Fitters reach into a robot's cast-iron wrist through a window above one of its motors, and this window needs a removable cover. It lies in a flat, unmachined face that slopes at 30°. With a datum on the window's centre line and distances positive downhill, the opening runs from -48 to 34 mm and is 84 mm wide, with 14 mm corner radii. Two M6 threads lie at 54 mm, 48 mm either side of the centre line; there are no others. The cover keeps oil mist and steel dust off the motor and carries no load but a fitter's hand. It should match the painted arm. Two hundred are needed a year.

At 200 a year, a small cover with no load does not earn a mould. Sintered PA12 needs no tool or draft, stands up to oil and takes paint.

The base is a frame of 132 × 128 mm and 8 mm high, so it overlaps the opening on every side. Both screws are at the lower edge, where the frame is a solid land 27 mm wide. They bear on washers, which spread their pressure on the plastic. The land lies outside the raised part, so a key reaches the heads straight on.

Above the frame, a hollow crown tapers to 44 mm high. Its top is 5 mm thick, and the edge round the top is rounded by 7 mm.

The upper edge is 120 mm from the screws and has none of its own. Only the stiffness of the frame and crown keeps it down on the rough casting. Dry, that would stop most splashes and coarse dust, but oil mist and fine steel dust would pass through the gaps that the rough face leaves. So the cover is fitted on a 2 mm bead of oil-resistant silicone sealant, which fills the gaps without pressure from screws. The bead runs unbroken under all four sides of the frame, and at the lower edge between the opening and the screws. A film of grease on the casting lets the cover come off again.

The model, in build123d:

```python
"""Wrist hood. Its frame is fitted on a 2 mm bead of silicone sealant, inside the screws."""

import math
from build123d import *

CLEAR = {3: 3.4, 4: 4.5, 5: 5.5, 6: 6.6, 8: 9, 10: 11, 12: 13.5, 16: 17.5, 24: 25}
UP = (0, 0, 1)
LEFT = (0, 1, 0)
FORE = (1, 0, 0)
BELOW = (Align.CENTER, Align.CENTER, Align.MAX)
CUT = Mode.SUBTRACT


def facing(x, y, z, way=UP):
    """The plane of a face that looks that way."""
    return Plane((x, y, z), x_dir=LEFT if way[0] else FORE, z_dir=way)


def polar(r, angle):
    return r * math.cos(math.radians(angle)), r * math.sin(math.radians(angle))


def spots(plane, points):
    return [Plane(plane.from_local_coords((u, v, 0)), x_dir=plane.x_dir, z_dir=plane.z_dir) for u, v in points]


def lifted(planes, by):
    return [p.offset(by) for p in planes]


def holes(planes, d, depth, over=0):
    with Locations(*lifted(planes, over)):
        Cylinder(d / 2, depth + over, align=BELOW, mode=CUT)


def outline(circles, inset=0):
    """What a belt round these circles (u, v, r), taken anticlockwise, encloses; one of negative radius presses on the belt's back."""
    circles = [(Vector(u, v), r - inset) for u, v, r in circles]
    if len(circles) == 1:
        return Face(Wire.make_circle(circles[0][1], Plane(circles[0][0])))
    ways = [math.degrees(math.atan2((b - a).Y, (b - a).X) - math.acos((r - s) / (b - a).length)) for (a, r), (b, s) in zip(circles, circles[1:] + circles[:1])]
    edges = []
    for k, (a, r) in enumerate(circles):
        b, s = circles[(k + 1) % len(circles)]
        turn = (ways[k] - ways[k - 1]) % math.copysign(360, r)
        edges.append(Edge.make_three_point_arc(*(a + Vector(polar(r, ways[k - 1] + turn * f)) for f in (0, 0.5, 1))))
        edges.append(Edge.make_line(a + Vector(polar(r, ways[k])), b + Vector(polar(s, ways[k]))))
    return Face(Wire(edges))


def box(u0, u1, v0, v1, r):
    """The corner circles of a rounded rectangle."""
    return [(u0 + r, v0 + r, r), (u1 - r, v0 + r, r), (u1 - r, v1 - r, r), (u0 + r, v1 - r, r)]


HOOD_HOLES = [(54, -48), (54, 48)]

with BuildPart() as p:
    loft([facing(0, 0, 0) * outline(box(-66, 66, -64, 64, 14)), facing(0, 0, 8) * outline(box(-66, 66, -64, 64, 14))], ruled=True)
    with BuildPart() as crown:
        loft([facing(0, 0, 8) * outline(box(-65, 45, -63, 63, 14)), facing(0, 0, 44) * outline(box(-14, 36, -54, 54, 14))], ruled=True)
        fillet(crown.faces().sort_by(Axis.Z)[-1].edges(), 7)
    loft([facing(0, 0, z) * outline(c) for z, c in ((0, box(-58, 39, -57, 57, 10)), (8, box(-58, 39, -57, 57, 10)), (39, box(-13, 31, -49, 49, 10)))], ruled=True, mode=CUT)
    holes(spots(facing(0, 0, 8), HOOD_HOLES), CLEAR[6], 8)

result = p.part
```
